Needed: a piece that keeps a robot's drive wheel hub from sliding off its gearbox shaft. Two per robot, 3,000 a year.

- The shaft is 25 mm thick and has an M8 thread, 17.6 mm deep, in its end.
- The hub's outer end has a recess 56 mm across and 7 mm deep. Its flat floor lies 1 mm beyond the shaft's end.
- The hub must be clamped against the shaft's shoulder and hold 410 N of side force from the tyre.
- Nothing may stand out of the recess, since the wheel passes close to rack legs.
- Floor dust reaches it; the air is dry.
- It must come off with a hand tool.

A plain disc with one central screw does this. It bears on the recess's floor, and the 1 mm gap to the shaft's end makes sure that the screw clamps the hub and not the shaft.

The disc is 54 mm across, so it fills the 56 mm recess with 1 mm all round and keeps most dirt off the shaft's end. It is 6 mm thick. The M8 hole is countersunk 4.5 mm deep, so the head lies flush and the whole cap stays 1 mm below the hub's rim. An M8 x 20 screw reaches 13 mm into the thread.

Free-cutting steel is turned, countersunk and parted off the bar in one go, with a 0.5 mm chamfer on the outer edge. Blackening gives light rust protection.

The model, in CadQuery:

```python
"""Hub cap."""

import cadquery as cq

CLEAR = {3: 3.4, 4: 4.5, 5: 5.5, 6: 6.6, 8: 9, 10: 11}  # ISO 273 medium
LEAD = 0.5  # chamfer on the outer edge
CAP_D = 54
CAP_T = 6

d = CAP_D
t = CAP_T
screw = 8

result = (
    cq.Workplane("XY")
    .circle(d / 2)
    .extrude(t)
    .faces(">Z")
    .edges()
    .chamfer(LEAD)
    .faces(">Z")
    .workplane(origin=(0, 0, t))
    .cskHole(CLEAR[screw], 2 * 1.12 * screw, 90)  # clearance hole for an ISO 10642 head
)
```
